Design the outer half of a toy robot's left elbow block. The block hangs on the upper arm, and the forearm turns in it. Datum: the elbow axis and the block's seam plane, square to it.

- Upper arm, from above: its 13 mm shank ends 17.8 mm above the axis. A 10 mm neck follows, then a square collar of 13.2 mm, from 15.6 down to 13.9 mm. It must not pull out or turn.
- Forearm: a barrel 20 mm across reaches 9.05 mm out from the seam, with a 4.9 mm hole through it. An O-ring of 5 × 2 lies in its outer face, on a floor 7.75 mm out, and needs squeezing to 1.55 mm.
- The forearm bends from 0 to 76° and must stop at both ends against this half.
- Inner half: brings a 2.3 × 8 screw along the axis, its head 2.8 mm beyond the seam, and a 4.6 mm socket 1 mm deep.
- The elbow holds 15 mN m by friction.
- 100,000 a year.

The ring sets the main dimension. Its floor is 7.75 mm out and it needs 1.55 mm, so the cheek's inner face lies at 9.3 mm. A boss on the axis runs through the forearm to the seam; its spigot goes on into the inner half's socket and lands on the floor, 1 mm beyond the seam. The screw pulls boss against boss, so the ring's squeeze is fixed by the mould and not by the screwdriver. The boss has a 1.9 mm pilot and a 1 mm spigot for the socket.

The top wall, 1.6 mm thick, fits between the arm's shank and collar round a 10.1 mm hole. Two ribs flank the square collar and stop it turning. Their draft leaves 0.23 mm of play each at the seam and 0.16 mm at the collar's outer side.

The lower edge slopes from 9 mm above the axis at the front to 2.4 mm at the rear; the forearm's shoulders strike it at the ends of the bend. A round cap, 15.5 mm across and dished, closes the cheek outside.

It is an ABS moulding that draws along the elbow axis.

CAD program (build123d, mm):

```python
"""Elbow outer left."""

import math
from functools import cache
from build123d import *

WALL = 1.6  # shells
DRAFT = 1
LEAD_IN = 0.5
CREASE = 1.2  # how far an edge's blend reaches
SMOOTH = 99  # a line of a net that leaves no edge
PILOT_D, PILOT_DEPTH, PIN_DRAFT = 1.9, 7.2, 0.7
PILOT_BOSS_D, SEAT_BOSS_D = 4.4, 7
SPIGOT = 1  # the pilot boss enters the other half so far


def slope(degrees):
    return math.tan(math.radians(degrees))


def box(x0, x1, y0, y1):
    return [(x0, y0), (x1, y0), (x1, y1), (x0, y1)]


def grown(outline, by):
    """An outline moved outward, with mitred corners."""
    points = [Vector(p[0], p[1]) for p in outline]
    area = sum(a.cross(b).Z for a, b in zip(points, points[1:] + points[:1]))
    normals = [(b - a).cross(Vector(0, 0, area)).normalized() for a, b in zip(points, points[1:] + points[:1])]
    moved = [p + (m + n) * (by / (1 + m.dot(n))) for p, m, n in zip(points, normals[-1:] + normals, normals)]
    return [(p.X, p.Y) for p in moved]


def loop(outline, z=0, r=0):
    """A closed wire at height z, its corners rounded by r as far as the sides allow."""
    points = [Vector(p[0], p[1], z) for p in outline]
    if not r:
        return Wire.make_polygon(points)
    arcs = []
    for a, p, b in zip(points[-1:] + points, points, points[1:] + points[:1]):
        u, v = (a - p).normalized(), (b - p).normalized()
        half = math.acos(u.dot(v)) / 2
        reach = min(r / math.tan(half), 0.47 * (a - p).length, 0.47 * (b - p).length)
        arcs.append((p + u * reach, p + (u + v).normalized() * (reach * (1 - math.sin(half)) / math.cos(half)), p + v * reach))
    return Wire([e for arc, after in zip(arcs, arcs[1:] + arcs[:1])
                 for e in (Edge.make_three_point_arc(*arc), Edge.make_line(arc[2], after[0]))])


def prism(outline, z0, z1, lean=DRAFT, r=0):
    """A drafted block: the outline at z0, narrowing toward z1 by lean (widening, if that is negative)."""
    return Solid.make_loft([loop(outline, z0, r), loop(grown(outline, -abs(z1 - z0) * slope(lean)), z1, r)], ruled=True)


def rod(at, d, z0, z1, lean=DRAFT):
    """A drafted boss or hole: d across at z0, narrowing toward z1 by lean."""
    high, foot = abs(z1 - z0), Plane((at[0], at[1], z0), x_dir=(1, 0, 0), z_dir=(0, 0, z1 - z0))
    return Solid.make_cone(d / 2, d / 2 - high * slope(lean), high, foot) if lean else Solid.make_cylinder(d / 2, high, foot)


def turned(profile, at=(0, 0), r=0):
    """A profile of (radius, z) revolved about an axis along Z."""
    return Solid.revolve(Plane.XZ * Face(loop(profile, r=r)), 360, Axis.Z).moved(Pos(*at))


def peg(at, d, z0, z1, lean=DRAFT, tip=LEAD_IN):
    """A drafted pin with a chamfered tip."""
    r = d / 2 - (abs(z1 - z0) - tip) * slope(lean)
    return turned([(0, z0), (d / 2, z0), (r, z1 - math.copysign(tip, z1 - z0)), (r - tip, z1), (0, z1)], at)


def lying(profile, at=(0, 0), way=0, side=0):
    """A profile of (distance, radius) revolved about an axis in the parting, which leaves at in the direction way; side keeps one half."""
    face = profile if isinstance(profile, Face) else Face(loop(profile))
    return Solid.revolve(face, 180 if side else 360, Axis((0, 0, 0), (side or 1, 0, 0))).moved(Pos(*at) * Rot(0, 0, way))


def bore(d, start, end):
    return [(start, 0), (start, d / 2), (end, d / 2), (end, 0)]


def skirted(top, leans, floor):
    """A net with a drafted skirt down to the floor. leans: at its first row, last row, first column and last column."""
    columns = [list(c) for c in zip(*top)]
    middle = sum((p for row in top for p in row), Vector()) / (len(top) * len(columns))
    sides = []
    for line, lean in zip((top[0], top[-1], columns[0], columns[-1]), leans):
        normals = [(b - a).cross(Vector(0, 0, 1)).normalized() for a, b in zip(line, line[1:])]
        out = math.copysign(1, sum(n.dot(p - middle) for n, p in zip(normals, line)))
        sides.append([Vector(p.X, p.Y, floor) + (m + n) * (out * (p.Z - floor) * slope(lean) / (1 + m.dot(n)))
                      for p, m, n in zip(line, normals[:1] + normals, normals + normals[-1:])])
    first, last, left, right = sides

    def corner(p, a, b):
        foot = Vector(p.X, p.Y, floor)
        return foot + ((a + b) / 2 - foot) * (1 + 0.2 * (a - b).length / ((a - foot).length + (b - foot).length))

    return [[corner(top[0][0], first[0], left[0]), *first, corner(top[0][-1], first[-1], right[0])],
            *([a, *row, b] for a, row, b in zip(left, top, right)),
            [corner(top[-1][0], last[0], left[-1]), *last, corner(top[-1][-1], last[-1], right[-1])]]


def inset(net, wall):
    """The top of a skirted net, moved in by wall with mitred creases."""
    def moved(i, j):
        p, rim = net[i][j], lambda a, b: a in (0, len(net) - 1) and b in (0, len(net[0]) - 1)
        normals = [(net[i + a][j] - p).cross(net[i][j + b] - p).normalized() for a in (-1, 1) for b in (-1, 1) if not rim(i + a, j + b)]
        normals = [n * math.copysign(1, n.Z) for n in normals]
        shift = sum(normals, Vector()).normalized()
        for _ in range(12):
            shift += sum((n * (1 - n.dot(shift)) for n in normals), Vector()) / len(normals)
        return p - shift * wall

    return [[moved(i, j) for j in range(1, len(net[0]) - 1)] for i in range(1, len(net) - 1)]


def spans(lines, blends):
    """One direction of a net, cut into straight runs and the blends between them."""
    blends, runs = (0, *blends, 0), []
    for i, (a, b) in enumerate(zip(lines, lines[1:])):
        length = sum((p - q).length for p, q in zip(a[1:-1], b[1:-1])) / (len(a) - 2)
        start, end = blends[i] / length, blends[i + 1] / length
        if start + end > 0.85:
            start = start if start < 0.3 else 1 - end if end < 0.3 else 0.5
            end = 1 - start
        runs.append((i + start, i + 1 - end))
    out = []
    for i, (start, end) in enumerate(runs):
        out += [(runs[i - 1][1], i, start)] * bool(blends[i]) + [(start, end)] * (end - start > 1e-6)
    return out


def hull(rows, row_blends, column_blends, leans, side=1, wall=0, floor=None):
    """Half a sculpted body, lofted over rows of (x, y, height) and drafted down to the parting.
    Each row and column is a crease with its blend, or SMOOTH. With wall: the room inside, which reaches past the parting."""
    net = skirted([[Vector(*p) for p in row] for row in rows], leans, 0)
    along, across = spans(net, row_blends), spans(list(zip(*net)), column_blends)
    floor = -(wall > 0) if floor is None else floor
    net = skirted(inset(net, wall), leans, floor)

    def point(s, t):
        i, j = min(int(s), len(net) - 2), min(int(t), len(net[0]) - 2)
        a, b = (net[k][j] + (net[k][j + 1] - net[k][j]) * (t - j) for k in (i, i + 1))
        p = a + (b - a) * (s - i)
        return p.X, p.Y, p.Z * side

    faces = [Face.make_bezier_surface([[point(s, t) for t in v] for s in u]) for u in along for v in across]
    rim = [Edge.make_bezier(*(point(s, t) for t in v)) for s in (0, len(net) - 1) for v in across]
    rim += [Edge.make_bezier(*(point(s, t) for s in u)) for t in (0, len(net[0]) - 1) for u in along]
    return Solid(Shell([*faces, Face(Wire.combine(rim)[0])]))


def cored(rooms, ribs=()):
    """What the core takes out of a shell: its rooms, less the ribs and bosses that stand in them."""
    room = rooms[0].fuse(*rooms[1:]) if rooms[1:] else rooms[0]
    return room.cut(*ribs) if ribs else room


def web(outline, side, top=-2):
    return prism(outline, side * top, side * 40, -0.6)


def pilot(at, side, top=-SPIGOT, depth=PILOT_DEPTH):
    return rod(at, PILOT_D, side * (top - 0.5), side * (top + depth), PIN_DRAFT)


def spigot(at, side):
    return peg(at, PILOT_BOSS_D - 0.1, side * 0.5, -side * SPIGOT, 3, 0.3)


def cap(at, d, foot, top, dish, side, dome):
    """A round boss with a chamfered rim and a dish, which may have a low dome in it."""
    r = d / 2
    middle = [(dish - 1.8, top - 1.8), (dish - 2.8, top - 1), (0, top - 0.7)] if dome else [(0, top - 1.8)]
    return turned([(x, side * z) for x, z in [(0, foot), (r, foot), (r - 0.3, top - 2), (r - 1.9, top), (dish + 0.5, top),
                                              (dish - 0.9, top - 1.8), *middle]], at)


ARM_D = 13
BLOCK_TOP = 17.6  # over the elbow
ELBOW_D, ELBOW_HALF, ELBOW_CAP_D, ELBOW_OUT = 20, 9.3, 15.5, 13.4
ELBOW_BLOCK = [(BLOCK_TOP - 0.2, BLOCK_TOP - 0.2, -9.3, 9.3, 9.6), (14.3, 14.3, -11.6, 11.6, 11.9), (9, 2.4, -11.6, 12, 12.2)]


@cache
def limb(rows, creases, side, wall=0):
    """A body with chamfered corners and a crowned side."""
    net = [[(x, y0 + (y1 - y0) * (x - front) / (rear - front), z)
            for x, z in ((front + (h - 4) * slope(4), h - 4), (front + 4.3, h - 0.3), ((front + rear) / 2, h + 0.4), (rear - 4.3, h - 0.3),
                         (rear - (h - 4) * slope(4), h - 4))]
           for y0, y1, front, rear, h in rows]
    return hull(net, creases, (CREASE, CREASE, SMOOTH, CREASE, CREASE), (1.2, 1.2, 4, 4), side, wall)


def elbow_half(side):
    """Its screw seats boss on boss; a ring then presses the forearm's barrel against the inner cheek."""
    body, room = (limb(tuple(ELBOW_BLOCK), (0.8, CREASE, 0.8), side, wall) for wall in (0, WALL))
    keys = [web(box(x, x + 5, 10.8, 17), side) for x in (6.85, -11.85)]
    with BuildPart() as half:
        add(body)
        add(cored([room], keys), mode=Mode.SUBTRACT)
        add([rod((0, 0), ELBOW_D + 0.9, -side, side * ELBOW_HALF), lying(bore(ARM_D - 2.9, 13, 22), way=90)], mode=Mode.SUBTRACT)
        add([cap((0, 0), ELBOW_CAP_D, ELBOW_OUT - 2.2, ELBOW_OUT, 4.9, side, False),
             rod((0, 0), ELBOW_CAP_D, side * ELBOW_HALF, side * (ELBOW_OUT - 2.2), 0)])
        add(rod((0, 0), (PILOT_BOSS_D if side > 0 else SEAT_BOSS_D) + 0.05, 0, side * (ELBOW_HALF + 0.5), -0.6))
    return half.part


@cache
def make_elbow_outer_left():
    with BuildPart() as half:
        add([elbow_half(1), spigot((0, 0), 1)])
        add(pilot((0, 0), 1), mode=Mode.SUBTRACT)
    return half.part


result = make_elbow_outer_left()
```
